- Closes a drone's tail around two battery packs and the rear rotor arms' roots. Rain from above must stay out; cooling air comes in from below.
- Datum: x from the centre plane, y rearward, z above ground.
- Roof shell: ends at y = 112, 160 wide.
- Lid on top: x ±70, y 112 to 196, top at z = 283, 1.4 thick. The frame holds it; its foam tape is 4 wide and 2 thick, squeezed to 1.45.
- Packs: leave rearward through x ±61, z 187.5 to 233.5. Finger latches above them need x ±16, up to z = 239.
- The battery door's gasket needs a flat face at y = 216, 4.5 wide around x ±62.5, z 183 to 240. The door's tether, a 1.5 cord, passes the floor at x = 0, y = 208, and is knotted inside.
- Rotor tubes, 25 across, leave each side near y = 190, z = 253, heading 31° rearward and 4° down.
- Leg brackets: y 122 to 162, z 187 to 205.
- Frame posts: faces at x = ±78, M3 threads at y = 126.5 and 157.5, z = 227.
- Blades sweep at z = 296.
- 30 a year, with little money for tools.

Side openings, inner ledges and slanted tube outlets would need a mould with many slides. At 30 a year the cowl is sintered in PA12, with 1.4 walls, and painted.

Sealing shapes the top. A shelf 5 wide runs under the lid, 1.45 below its underside, so the 2 mm tape is squeezed by a quarter. A hoop reaches 5 forward under the roof's rear edge and carries tape in the same way. Where the roof meets the lid, shelf and hoop are one strip, 140 long, 10 wide and 1.2 thick. Left free, it would sag by the tape's whole 0.55 under 0.2 N, while tape squeezed that far pushes with some 8 N, so rain could get in. Five feet, 3.9 tall, therefore carry it on the frame's plate at z = 275: one 28 wide at x = 0, and four 8 wide at x = ±26 and ±54, where they pass the plate's screw heads as the cowl slides on. They run from y = 110 to 117, under both tapes, so that the roof's tape can't tip the strip. The longest span between them is 20 and sags by some 0.01; with 0.05 of play under the feet, the tape keeps about 0.49 of its squeeze.

Each rotor tube leaves through a 40 mm fairing with a 26.5 hole, which leaves 0.75 all round. The closed hole means that the tubes must come out before the cowl does. So must the leg brackets, the lid and the packs, which stand in closed openings too.

The rear face is cut out for the packs, with a notch 34 wide for the latches, and stays flat around that for the gasket. Twelve slots of 50 × 5 in the floor let air in from below. Four bosses seat on the frame posts.

CAD program (CadQuery, mm):

```python
"""Tail cowl."""

import math
import cadquery as cq

CLEAR = {2: 2.4, 2.5: 2.9, 3: 3.4, 4: 4.5}
SHEET = 1.5
DECK_Z, BAY_H = 186, 52
TOP_Z = DECK_Z + BAY_H + SHEET
BAR = 8
POST_X = 74
HIGH_SCREW_Z = 227
POST_SHELL_PITCH = 31
HALF_W, WALL, SEAM = 80, 1.4, 0.3
HULL_END = 112
TAIL_END = 216
LEDGE = 5
LEDGE_T = 1.2
SEAL_GAP = 1.45
LAP_ROOT = 2.5
HOOP_FOOT = 243
TAIL_DIMPLE = (190, 203)
TAIL_BOTTOM, TAIL_KNEE, TAIL_TOP, TAIL_BEVEL, TAIL_LID_HALF, TAIL_LID_END = 178, 254, 283, 8, 70, 196
BLISTER_D = 40
REAR_ARM = (40, 166, 31, -4)
TUBE_D = 25
CLAMP_H = 34
ROOT_Z = TOP_Z + CLAMP_H / 2
ROOT_PLATE_Z = TOP_Z + CLAMP_H
STRIP_FEET, FOOT_PLAY = [(0, 28), (26, 8), (-26, 8), (54, 8), (-54, 8)], 0.05  # middle and width of each
REAR_BLISTER = 59
REAR_LEG_Y = 142
BRACKET_HALF = 20
BRACKET_PAD = (DECK_Z + 1, 205)
BATTERY = (56, 220, 46)
BATTERY_Z = 187.5
BATTERY_TOP = BATTERY_Z + BATTERY[2]
LATCH_XS = (6, 16)
DOOR_ROOM = (62.5, 183, 240)
TETHER_YS = (208, 228)
TETHER_D = 1.5
VENT_Y = 164
SIDES = (1, -1)


def mirrored(half):
    """A whole outline from its half at +x."""
    return [*half, *((-x, y) for x, y in half[::-1])]


def rod(at, way, d, length):
    return cq.Workplane(cq.Plane(origin=at, normal=way)).circle(d / 2).extrude(length)


def block(x0, x1, y0, y1, z0, z1):
    low = (min(x0, x1), min(y0, y1), min(z0, z1))
    return cq.Workplane().box(abs(x1 - x0), abs(y1 - y0), abs(z1 - z0), centered=False).translate(low)


def lengthwise(points, y0, y1):
    return cq.Workplane("XZ", origin=(0, y0, 0)).polyline(points).close().extrude(y0 - y1)


def tail_section(inset):
    lean = inset * 0.42
    return mirrored([(HALF_W - 6 - lean, TAIL_BOTTOM + inset), (HALF_W - inset, TAIL_BOTTOM + 5 + lean),
                     (HALF_W - inset, TAIL_TOP - TAIL_BEVEL - lean), (HALF_W - TAIL_BEVEL - lean, TAIL_TOP - inset)])


def tail(inset=0.0):
    """The tail over the batteries and the rear arm roots."""
    start = HULL_END + SEAM - (5 if inset else 0)
    end = TAIL_END - inset
    side_view = [(start, 170), (end, 170), (end, TAIL_KNEE - inset * 0.3), (TAIL_LID_END - 1 - inset * 1.2, 290), (start, 290)]
    profile = cq.Workplane("YZ").polyline(side_view).close().extrude(130, both=True)
    return lengthwise(tail_section(inset), HULL_END - 5, TAIL_END + 5).intersect(profile)


def hoop(shallow, deep, y0, y1):
    """A band over the tail's section, above the upper deck and between two depths under the skin."""
    band = lengthwise(tail_section(shallow), y0, y1).cut(lengthwise(tail_section(deep), y0, y1))
    return band.intersect(block(-100, 100, y0 - 1, y1 + 1, HOOP_FOOT, TAIL_TOP + 10))


shelf = WALL + SEAL_GAP
low = TAIL_TOP - shelf - LEDGE_T
cowl = tail().cut(tail(WALL))

# A hoop reaches under the roof's rear edge, and a ledge under the lid; both carry foam tape
lid_ledge = tail(0.5).intersect(
    block(-TAIL_LID_HALF - 2, TAIL_LID_HALF + 2, HULL_END + SEAM, TAIL_LID_END + 2, low, TAIL_TOP)
)
cowl = (
    cowl
    .union(hoop(WALL - 0.5, shelf + 0.5, HULL_END + SEAM, HULL_END + LAP_ROOT))
    .union(hoop(shelf, shelf + LEDGE_T, HULL_END - LEDGE, HULL_END + LAP_ROOT))
    .union(lid_ledge)
)
for inset, floor in ((0, TAIL_TOP - shelf), (LEDGE, low - 1)):
    half = TAIL_LID_HALF - inset
    cowl = cowl.cut(block(-half, half, HULL_END + (inset or -1), TAIL_LID_END - inset, floor, floor + 10))

# Feet on the root plate carry the strip between roof and lid; they pass the plate's screw heads
for x, width in STRIP_FEET:
    cowl = cowl.union(
        block(x - width / 2, x + width / 2, HULL_END - 2, HULL_END + LEDGE, ROOT_PLATE_Z + SHEET + FOOT_PLAY, low + 0.5)
    )

cowl = (
    cowl
    .cut(block(-LATCH_XS[1] - 1, LATCH_XS[1] + 1, TAIL_END - 5, TAIL_END + 1, BATTERY_TOP, DOOR_ROOM[2] - 0.2))
    .cut(block(-DOOR_ROOM[0], DOOR_ROOM[0], TAIL_END - 5, TAIL_END + 1, BATTERY_Z - 1, BATTERY_TOP + 1))
    .cut(rod((0, TETHER_YS[0], TAIL_BOTTOM), (0, 0, 1), TETHER_D + 0.5, WALL))
)

arm_x, arm_y = REAR_ARM[:2]
heading, slope = (math.radians(a) for a in REAR_ARM[2:])
for side in SIDES:
    inward = (-side, 0, 0)

    # The fairing through which a rotor tube leaves the side wall; it stays out of the hull's hollow
    start = (side * arm_x, arm_y, ROOT_Z)
    way = (side * math.cos(slope) * math.cos(heading), math.cos(slope) * math.sin(heading), math.sin(slope))
    cowl = (
        cowl
        .union(rod(start, way, BLISTER_D, REAR_BLISTER).cut(tail(1)))
        .cut(rod(start, way, BLISTER_D - 2 * WALL, REAR_BLISTER - WALL))
        .cut(rod(start, way, TUBE_D + 1.5, REAR_BLISTER + 1))
    )

    # Bracket window and dimple
    cowl = cowl.cut(
        block(side * (POST_X + 3), side * (HALF_W + 1),
              REAR_LEG_Y - BRACKET_HALF - SEAM, REAR_LEG_Y + BRACKET_HALF + SEAM,
              BRACKET_PAD[0] - SEAM, BRACKET_PAD[1] + SEAM)
    ).cut(rod((side * HALF_W, *TAIL_DIMPLE), inward, 4, 0.4))

    # A screw's boss from the side wall in to the frame
    for end in SIDES:
        y = REAR_LEG_Y + end * POST_SHELL_PITCH / 2
        cowl = (
            cowl
            .union(rod((side * (HALF_W - 1), y, HIGH_SCREW_Z), inward, 8, HALF_W - 1 - (POST_X + BAR / 2)))
            .cut(rod((side * (HALF_W + 1), y, HIGH_SCREW_Z), inward, CLEAR[3], 12))
        )

# Cooling slots in the floor
slots = (
    cq.Workplane("XY", origin=(0, VENT_Y, TAIL_BOTTOM))
    .rarray(64, 12, 2, 6)
    .slot2D(50, 5)
    .extrude(WALL)
)
result = cowl.cut(slots)
```
